- Anchors the foot of a hardened Ø2.1 mm gear pin in an aluminium deck, so that the pin neither leans nor turns.
- Seat in the deck: Ø3.5 mm, 1.2 mm deep, its top 0.35 mm flared, with a shoulder at the bottom. Heights start there.
- The pin is pushed in from above until its end is level with height 0.
- A steel gear turns on the pin at up to 3,900 rpm. Its end face starts at height 1.55 mm, and its wheel must not touch the deck at 1.2 mm.
- Side load from the pin at stall: 155 N.
- Grease is present. We need 5,000 a year.

Two jobs meet here: a tight grip on the pin, and a face for a fast steel gear to run against. Phosphor bronze does both, and the part is a plain turned and reamed ring.

It is 1.5 mm long, so it stands 0.3 mm above the deck. The gear's end rubs on bronze with 0.05 mm to spare, and its wheel stays at least 0.3 mm off the aluminium.

The outside is 3.53 mm, a 0.03 mm press in the seat. Over that larger diameter, and the 0.75 mm of height that bears, the pin's 155 N comes to 59 MPa on the aluminium; a bare 2.1 mm pin would bring 98 MPa. The bore is turned out at 2.08 mm, 0.02 mm under the pin; pressing the bush into the deck closes it by about 0.01 mm more, so the pin goes in about 0.03 mm tight. A 0.2 mm chamfer at the top starts the pin straight, and small chamfers outside ease the bush into the deck.

The model, in build123d:

```python
"""Deck bush."""

from build123d import *

LEAD_IN = 0.2
PIN_D = 2.1
PIN_SEAT_D = PIN_D - 0.02
BUSH_D = 3.5
BUSH_PRESS = 0.03
DECK_BUSH_L = 1.5
TOOTH_CHAMFER = 0.1
BASE = (Align.CENTER, Align.CENTER, Align.MIN)


def rim_at(shape, z):
    """The edges that lie at a height."""
    return shape.edges().filter_by(lambda e: all(abs(e.position_at(t).Z - z) < 1e-4 for t in (0, 0.4, 1)))


length = DECK_BUSH_L
bore = PIN_SEAT_D
mouth = LEAD_IN

with BuildPart() as part:
    Cylinder((BUSH_D + BUSH_PRESS) / 2, length, align=BASE)
    chamfer(part.edges().filter_by(GeomType.CIRCLE), TOOTH_CHAMFER)
    Cylinder(bore / 2, length, align=BASE, mode=Mode.SUBTRACT)
    chamfer(rim_at(part, length).sort_by(SortBy.RADIUS)[0], mouth)

result = part.part
```
